Each leg of an antique-style drinks cart is made in two lengths; this is the lower one. 6,000 are needed a year, and the wood lathe takes 300 mm at most.

Heights are from the shelf on which it stands:
- The upper length meets it at 300 mm. That piece is 30 mm across there and has a tenon 15.9 mm thick and 32 long, pointing down.
- An M8 hanger bolt comes up through the shelf on the leg's axis, with the 42 mm of its wood end in this piece.
- Bottles stand close by: keep within 28 mm of the axis.
- The whole leg is 497 mm long and held at both ends. It takes up to 140 N down and 25 N sideways.
- It stands in living rooms, in full view, and should look like period furniture.

A round, decorated leg in period style is a job for the lathe, and beech turns cleanly and holds a screw thread. The piece uses the full 300 mm.

Held at both ends, the leg bends least at mid-height, 248 mm up, so the joint at 300 sits in a good place. The socket is 16 mm across and 33 deep, which leaves 0.1 mm for glue and 1 mm under the tenon. At the top the outside closes to 30 mm to meet the upper piece, with 7 mm of wood round the socket.

The beads are at the bottom, round the 6 mm pilot hole, which is 44 mm deep. The slim waist, 25 mm across, comes at 85 mm, well above the end of that hole. There the side load gives 25 N × 163 mm / 1,534 mm³ = 2.7 MPa. The hollow between the beads, 24 mm up, is as slim, and the pilot hole runs through it. It bears the most: 25 N × 224 mm / 1,548 mm³ = 3.6 MPa, which is still little for beech. From the waist a long taper swells to about 41 mm.

CAD program (OpenSCAD, mm):

```openscad
// Leg shank.

$fn = 96;

SHANK_L = 300; // the lathe's length: each leg is two turnings, joined in its deepest quirk
TENON_D = 16;
TENON_L = 32;
FOOT_BOLT = [70, 28];
BOLT_PILOT = 6;
// [z, r] of each point; a third number is the radius of the bead that ends there,
// and without it the arc runs on tangent from the one before
SHANK = [[0, 16.5], [10, 17.5, 6.2], [14.5, 16, 7], [35, 16.5], [39.5, 17.5], [49.5, 18, 6.5], [54, 17, 7], [64, 13.5],
         [85, 12.5], [240, 19.5], [285, 20.5], [SHANK_L, 15]];

ARC_STEPS = 24;
eps = 0.01;

function point(row) = [row[1], row[0]];
function chord(rows, i) = point(rows[i]) - point(rows[i - 1]);
function heading(rows, i) = let (c = chord(rows, i)) atan2(c[1], c[0]);

// Half the angle that arc i turns through, positive for a bead, negative for a hollow.
function half_turn(rows, i) =
    len(rows[i]) > 2
        ? asin(norm(chord(rows, i)) / 2 / rows[i][2])
        : heading(rows, i) - end_tangent(rows, i - 1);

function end_tangent(rows, i) = heading(rows, i) + half_turn(rows, i);

// The points of arc i, without its start.
function arc_points(rows, i) =
    let (
        start = point(rows[i - 1]),
        length = norm(chord(rows, i)),
        h = half_turn(rows, i),
        tangent = heading(rows, i) - h
    )
    [for (k = [1 : ARC_STEPS])
        let (a = h * k / ARC_STEPS)
        start + length * sin(a) / sin(h) * [cos(tangent + a), sin(tangent + a)]];

// The solid of a turned outline, about z.
module turned(rows) {
    last = len(rows) - 1;
    rotate_extrude()
        polygon(concat(
            [[0, rows[0][0]], point(rows[0])],
            [for (i = [1 : last]) each arc_points(rows, i)],
            [[0, rows[last][0]]]
        ));
}

// A blind hole, up from the origin, that ends in the drill's point.
module drill(d, depth) {
    rotate_extrude()
        polygon([[0, -eps], [d / 2, -eps], [d / 2, depth], [0, depth + 0.3 * d]]);
}

function bolt_depth(bolt) = bolt[0] - bolt[1] + 2;

module tenon_hole() {
    translate([0, 0, SHANK_L])
        rotate([180, 0, 0])
            drill(TENON_D, TENON_L + 1);
}

difference() {
    turned(SHANK);
    drill(BOLT_PILOT, bolt_depth(FOOT_BOLT));
    tenon_hole();
}
```
